In a robot's wrist this part tilts ±140° about the x axis and holds the reducer that turns the tool about the y axis. Millimetres from where the axes cross.

- Tilt reducer's output: face at x 60, looking toward −x; 97 across, twelve M5 on 72, one 5 mm pin on 72. The still case round it ends at x 64. The reducer's input shaft, 44 across, spins inside the output and ends at x 59.
- Tool reducer: seat at y 65, case 115 across, spigot 90 × 27.5, twelve M4 on 102.
- A shaft cartridge, 34 across with a 56 collar and four M3 on 45, lies along x. It passes into the tilt reducer and can only be fitted from the −x side.
- Two bevel gears, 38 across, meet at the centre in grease.
- The forearm ends 103 behind the tilt axis.
- Peak torque: 300 N m in tilt, 137 N m at the tool. Low weight matters.
- 1,500 a year.

Two drums cross at right angles and share one grease room. I cast them as one piece in A356 for low weight, in a gravity die round a sand core. The core rests in the three openings.

The drum along x is 108 mm across with an 84 mm mouth on the −x side. Through it go the 56 mm collar and the reducer's screws, whose washers need 82 mm. The wall is 12 mm thick, so the M4 threads for a cover run down its middle.

A 9 mm web carries the tilt reducer's output on one side and the cartridge on the other. The rim round the output stands 1 mm off the still case.

The tool's drum is 115 mm across, like the reducer's case. Its farthest corner swings at 87 mm, clear of the forearm. A grease inlet lies on one side and a plugged outlet opposite.

The model, in CadQuery:

```python
"""Tilting housing."""

import math
import cadquery as cq

FLANGE_L = 100
STOCK = 3  # on cast faces that are machined
LEAD_IN = 0.6
PITCH = {4: 0.7}
TAP_DRILL = {4: 3.3}
CLEAR = {5: 5.5}
PLUG_D, PLUG_L = 10, 8  # taper plug DIN 906 of every grease outlet
DRILL_POINT = 140


def blind_hole(d, depth, drill, drilled):
    """A hole down from z = 0, finished to depth and drilled on with a pointed drill."""
    point = drill / 2 / math.tan(math.radians(DRILL_POINT / 2))
    section = [(0, 1), (d / 2, 1), (d / 2, -depth), (drill / 2, -depth), (drill / 2, -drilled), (0, -drilled - point)]
    return cq.Workplane("XZ").polyline(section).close().revolve(360, (0, 0), (0, 1)).val()


def tapped(d, depth):
    return blind_hole(d, depth, TAP_DRILL[d], depth + 3 * PITCH[d])


def reamed(d, depth):
    return blind_hole(d, depth, d - 0.2, depth + 0.5)


# Hollow strain wave units, to their catalogue sizes
J5_WAVE = dict(out_z=25, out_d=97, out_pcd=72, out_count=12, out_screw=5)
J6_WAVE = dict(od=115, pcd=102, screw=4, body=90, sunk=27.5, out_z=21)
WAVE_PILOT = 3
WAVE_DOWEL = (5, 12)
SHANK_DEEP = 6
J5_X = 85
FLANGE_T = 14
J5_OUT = J5_X - J5_WAVE["out_z"]
J6_SEAT = FLANGE_L - FLANGE_T - J6_WAVE["out_z"]
TILT_D = 108
TILT_MOUTH = 84
TILT_WEB = 9
QUILL_D = 34
TILT_FACE = -56
MITRE_X = -30  # grease for the mitre gears
TILT_WALL = (TILT_D - TILT_MOUTH) / 2

# outside
J5_FACE = J5_OUT + WAVE_PILOT
r = J6_WAVE["od"] / 2
j6_case = (
    cq.Workplane("XY")
    .polyline([(0, -8), (46, -6), (r - 2, 36), (r, 46), (r, J6_SEAT), (0, J6_SEAT)])
    .close()
    .revolve(360, (0, 0), (0, 1))
)
housing = (
    cq.Workplane("YZ", origin=(TILT_FACE - 5, 0, 0))
    .circle(TILT_D / 2)
    .extrude(J5_FACE - TILT_FACE + 5)
    .union(j6_case)
)

# cover face
housing = housing.cut(cq.Workplane("YZ", origin=(TILT_FACE, 0, 0)).circle(75).extrude(-7))

# room along J5: mouth, screw seats, quill seat, room for the input shaft and J5 pilot
web = J5_OUT - TILT_WEB
quill_seat = J5_OUT - 1.5
pilot_r = J5_WAVE["out_d"] / 2
j5_room = (
    cq.Workplane("XY")
    .polyline([
        (TILT_FACE - 1, 0),
        (TILT_FACE - 1, TILT_MOUTH / 2),
        (web - STOCK, TILT_MOUTH / 2),
        (web - STOCK, (TILT_MOUTH - 1) / 2),
        (web, (TILT_MOUTH - 1) / 2),
        (web, QUILL_D / 2),
        (quill_seat - LEAD_IN, QUILL_D / 2),
        (quill_seat, QUILL_D / 2 + LEAD_IN),
        (quill_seat, 52 / 2),
        (J5_OUT, 52 / 2),
        (J5_OUT, pilot_r),
        (J5_FACE - LEAD_IN, pilot_r),
        (J5_FACE + 1, pilot_r + LEAD_IN + 1),
        (J5_FACE + 1, 0),
    ])
    .close()
    .revolve(360, (0, 0), (1, 0))
)

# room along J6, with the J6 pilot
room_r, body_r = (J6_WAVE["body"] - 7) / 2, J6_WAVE["body"] / 2
pilot_floor = J6_SEAT - J6_WAVE["sunk"] - 1.5
j6_room = (
    cq.Workplane("XY")
    .polyline([
        (0, 4),
        (room_r, 4),
        (room_r, pilot_floor),
        (body_r, pilot_floor),
        (body_r, J6_SEAT - LEAD_IN),
        (body_r + LEAD_IN + 1, J6_SEAT + 1),
        (0, J6_SEAT + 1),
    ])
    .close()
    .revolve(360, (0, 0), (0, 1))
)
housing = housing.cut(j5_room).cut(j6_room)

# quill screws
housing = housing.cut(
    cq.Workplane("YZ", origin=(quill_seat, 0, 0))
    .polarArray(45 / 2, 45, 360, 4)
    .circle(3 / 2)
    .extrude(-(TILT_WEB + STOCK - 1.5))
)

# J5 output screws
housing = housing.cut(
    cq.Workplane("YZ", origin=(J5_OUT, 0, 0))
    .polarArray(J5_WAVE["out_pcd"] / 2, 180 / J5_WAVE["out_count"], 360, J5_WAVE["out_count"])
    .circle(CLEAR[J5_WAVE["out_screw"]] / 2)
    .extrude(-(TILT_WEB + STOCK))
)

# dowel
dowel = reamed(WAVE_DOWEL[0], SHANK_DEEP)
housing = housing.cut(
    cq.Workplane("YZ", origin=(J5_OUT, 0, 0))
    .pushPoints([(J5_WAVE["out_pcd"] / 2, 0)])
    .eachpoint(lambda loc: dowel.moved(loc), True)
)

# cover screws
cover_screw = tapped(4, 8)
housing = housing.cut(
    cq.Workplane(cq.Plane((TILT_FACE, 0, 0), (0, 1, 0), (-1, 0, 0)))
    .polarArray(96 / 2, 30, 360, 6)
    .eachpoint(lambda loc: cover_screw.moved(loc), True)
)

# J6 case screws
case_screw = tapped(J6_WAVE["screw"], 9)
housing = housing.cut(
    cq.Workplane("ZX", origin=(0, J6_SEAT, 0))
    .polarArray(J6_WAVE["pcd"] / 2, 15, 360, 12)
    .eachpoint(lambda loc: case_screw.moved(loc), True)
)

# grease inlet and grease port
housing = housing.cut(
    cq.Workplane("XY", origin=(MITRE_X, 0, -TILT_D / 2 - 1)).circle(6 / 2).extrude(TILT_WALL + 2)
).cut(
    cq.Workplane("XY", origin=(MITRE_X, 0, TILT_D / 2 + 2)).circle(PLUG_D / 2).extrude(-(TILT_WALL + 5))
)

# Each axis has two mastering pins, one on each link; a two-pin gauge enters both when the axis stands at zero.
mastering_pin = reamed(4, 6)
housing = housing.cut(
    cq.Workplane("XY")
    .pushPoints([(J5_OUT - 5, 0, TILT_D / 2), (0, J6_SEAT - 8, J6_WAVE["od"] / 2)])
    .eachpoint(lambda loc: mastering_pin.moved(loc), True)
)

result = housing
```
